- Holds a dead brass shell, which carries a welding nozzle, to a live threaded insert.
- Datum: the shell's rear face; + is forward.
- Shell: 22 mm outside; bore 19 mm to +19, then 13.5 mm to its end at +33.5. Groove 20 mm across, +11 to +14. Four flutes of 3 mm radius, centred 7 mm off the axis, from 0 to +8.
- Insert: 16 mm across, +2.5 to +17.5, bore 11 mm. Groove 15 mm across, +8.5 to +11.5; knurled on both sides of it.
- Live tip body through the middle: 16 mm across from −2.5 to +2.5, 10 mm at the front.
- A collar's face lies at −2.5; it must not be touched before the insert seats.
- 50 N sideways at +91.5; 6 N m tightening; up to 260 °C; 500 V test.
- 2,000 cores yearly.

At 260 °C a thermoplastic would soften under load. The core is a bakelite-type thermoset, in a glass-filled silicone grade for 300 °C, transfer moulded between its two inserts.

It fills the 1.5 mm round the insert and flows into both grooves, which lock it lengthwise, and into the shell's flutes and the insert's knurl, which take the 6 N m from one to the other. The knurl is drawn plain. In a crash, 4.1 N m over the insert's 16 × 15 mm presses it with about 7 MPa.

The lining continues to the shell's front end, so the shell's bore is nowhere bare towards the tip body. Its bore narrows from 11 to 10.4 mm, still clear of the 10 mm shank. At the rear, a 21 mm flange 2.3 mm long lengthens the surface path and stops 0.2 mm short of the collar. The rear bore starts at 16.4 mm, to clear the tip body. The free faces have 1° of draft, so the core leaves the pin.

The model, in CadQuery:

```python
"""Insulator core. Z points forward, from the shell's rear face."""

import math
import cadquery as cq

INSULATOR_THREAD = (12, 1)
BODY_COLLAR_L = 5
RING_D, RING_GAP = 21, 2.5
RING_PLAY = 0.2  # to the front collar, so that the insert seats first
RING_L = RING_GAP - RING_PLAY
SHELL_L = 21.5
SHELL_BORE, SHELL_DEPTH = 19, 19
NOSE_L = 12  # the shell's thin front part, which carries the nozzle
NOSE_END = SHELL_L + NOSE_L
NOSE_BORE = 13.5
ANCHOR_DEPTH, ANCHOR_W, SHELL_ANCHOR_Z = 0.5, 3, 11  # grooves that lock the core lengthwise
FLUTES, FLUTE_D, FLUTE_L = 4, 6, 8  # key the core against turning
FLUTE_R = (SHELL_BORE - FLUTE_D) / 2 + ANCHOR_DEPTH
INSERT_D, INSERT_L = 16, 15
INSERT_Z = BODY_COLLAR_L - RING_GAP
CORE_REAR_BORE, CORE_DRAFT = 16.4, 1
CORE_TAPER = 2 * math.tan(math.radians(CORE_DRAFT))


def tap_drill(thread):
    return thread[0] - thread[1]


def turned(*corners):
    """Round body about Z, through corners (diameter, z), closed along the axis."""
    ends = [(0, corners[-1][1]), (0, corners[0][1])]
    return (
        cq.Workplane("XZ")
        .polyline([(d / 2, z) for d, z in corners] + ends)
        .close()
        .revolve(360, (0, 0, 0), (0, 1, 0))
    )


def groove(d0, d1, z, width):
    """Square groove between two diameters, from z up."""
    return cq.Workplane("XY", origin=(0, 0, z)).circle(d1 / 2).circle(d0 / 2).extrude(width)


def key_flutes():
    return cq.Workplane("XY").polarArray(FLUTE_R, 0, 360, FLUTES).circle(FLUTE_D / 2).extrude(FLUTE_L)


def core_corners():
    """Corners (diameter, z) of the core's drafted faces: the flange's rim from the shell, and the rear and front bore from the insert."""
    face, front_bore = INSERT_Z + INSERT_L, tap_drill(INSULATOR_THREAD)
    return ([(RING_D, 0), (RING_D - CORE_TAPER * RING_L, -RING_L)],
            [(CORE_REAR_BORE, INSERT_Z), (CORE_REAR_BORE + CORE_TAPER * (INSERT_Z + RING_L), -RING_L)],
            [(front_bore, face), (front_bore - CORE_TAPER * (NOSE_END - face), NOSE_END)])


rim, *bores = core_corners()
core = (
    turned(*reversed(rim), (SHELL_BORE, 0), (SHELL_BORE, SHELL_DEPTH), (NOSE_BORE, SHELL_DEPTH), (NOSE_BORE, NOSE_END))
    .union(groove(SHELL_BORE, SHELL_BORE + 2 * ANCHOR_DEPTH, SHELL_ANCHOR_Z, ANCHOR_W))
    .union(key_flutes())
    .cut(turned((INSERT_D, INSERT_Z), (INSERT_D, INSERT_Z + INSERT_L)))
    .union(groove(INSERT_D - 2 * ANCHOR_DEPTH, INSERT_D, INSERT_Z + (INSERT_L - ANCHOR_W) / 2, ANCHOR_W))
)
for bore in bores:
    core = core.cut(turned(*bore))

result = core
```
